Turning this nut by hand sets how hard a diamond presses on a wafer: it runs down an upright M3 rod by 10 mm and squeezes a coil spring, 8 mm outside and 6.8 mm inside, to at most 4 N. With the spring's upper end at the start of travel as datum, the rod's top stands 15.5 mm higher, and the spring sits in a fixed barrel of 15.5 mm bore and 18 mm outside whose mouth is 13 mm higher. Rod and nut belong to a rocking lever, whose axle lies 42 mm below the datum and 21 mm beside the rod. They lean away from the axle by up to 3.6°, and so sway by 3.5 mm at the mouth without being allowed to touch it; the travel needs a definite end, fingers must reach the nut throughout, and its weight rides on the lever. Needed: 40 a year.

The sway settles the shank: 15.5 − 2 × 3.5 leaves 8.5 mm, so it is Ø8, the same as the spring. A spigot Ø6.4 and 2 mm long centres the spring from inside.

After 10 mm of travel the barrel's mouth stands 23 mm above the spring's end. The shank is 25 mm long, so the head, Ø14 and 5 mm high, still clears the mouth by 2 mm when the rod stands upright, and stays in reach. At full rock the head dips towards the barrel's far rim, 30 mm from the axle. Its underside is 57 mm above the axle and the mouth 55 mm, so 57 / cos 3.6° − 30 × tan 3.6° − 55 leaves only 0.2 mm. Ordinary length tolerances can use that up, and the head would then touch the barrel. The shank must therefore be made 26 mm long, 1 mm more than drawn: 58 / cos 3.6° − 30 × tan 3.6° − 55 leaves 1.2 mm.

Turned from aluminium 6061-T6 and anodised, the nut weighs only a few grams. The M3 thread is 8 mm long at the lower end; above it the bore opens to 3.3 mm and clears the rod.

For the end of travel, the top is tapped M4, 6 mm deep. A grub screw set there meets the rod's top after 10 mm. This stop is adjustable, so with the longer shank the lengths of rod and nut need no close tolerance.

CAD program (build123d, mm):

```python
"""Force nut. Screwed down the force rod, it squeezes the spring, which lifts the lever's rear and so loads the tip. A grub screw in its head ends the travel"""

from build123d import *

PITCH = {2: 0.4, 2.5: 0.45, 3: 0.5, 4: 0.7, 5: 0.8, 6: 1}
BARREL_H = 40
BARREL_FLOOR = 2
FORCE_SPRING_D = 8
FORCE_SPRING_L, FORCE_TRAVEL = 25, 10
FORCE_THREAD = 6
FORCE_NUT_HEAD = BARREL_H + FORCE_TRAVEL + 2 - BARREL_FLOOR - FORCE_SPRING_L
Z = Vector(0, 0, 1)
CUT = Mode.SUBTRACT
STANDING = (Align.CENTER, Align.CENTER, Align.MIN)


def at(point, way=Z, along=None):
    """The place at point whose z axis is way."""
    return Location(Plane(origin=point, x_dir=along, z_dir=way))


def rod(d, length, way, *starts, mode=Mode.ADD):
    with Locations(*(at(start, way) for start in starts)):
        Cylinder(d / 2, length, align=STANDING, mode=mode)


def drill(d, depth, way, *mouths):
    rod(d, depth, way, *mouths, mode=CUT)


def turned(*rows, bore=0, place=Location(), mode=Mode.ADD):
    """Revolves rows of (diameter, z) about the z axis of place."""
    points = [(bore / 2, rows[0][1]), *((d / 2, z) for d, z in rows), (bore / 2, rows[-1][1])]
    with BuildSketch(Plane(place * Plane.XZ.location), mode=Mode.PRIVATE) as section:
        Polygon(*dict.fromkeys(points), align=None)
    revolve(section.sketch, Axis.Z.located(place), mode=mode)


head, top, spigot = FORCE_NUT_HEAD, FORCE_NUT_HEAD + 5, FORCE_SPRING_D - 1.6
with BuildPart() as nut:
    turned((spigot, -2), (spigot, 0), (FORCE_SPRING_D, 0), (FORCE_SPRING_D, head), (14, head), (14, top - 0.5), (13, top), bore=3)
    drill(4 - PITCH[4], top - FORCE_THREAD, -Z, (0, 0, top))
    drill(4, FORCE_THREAD, -Z, (0, 0, top))

result = nut.part
```
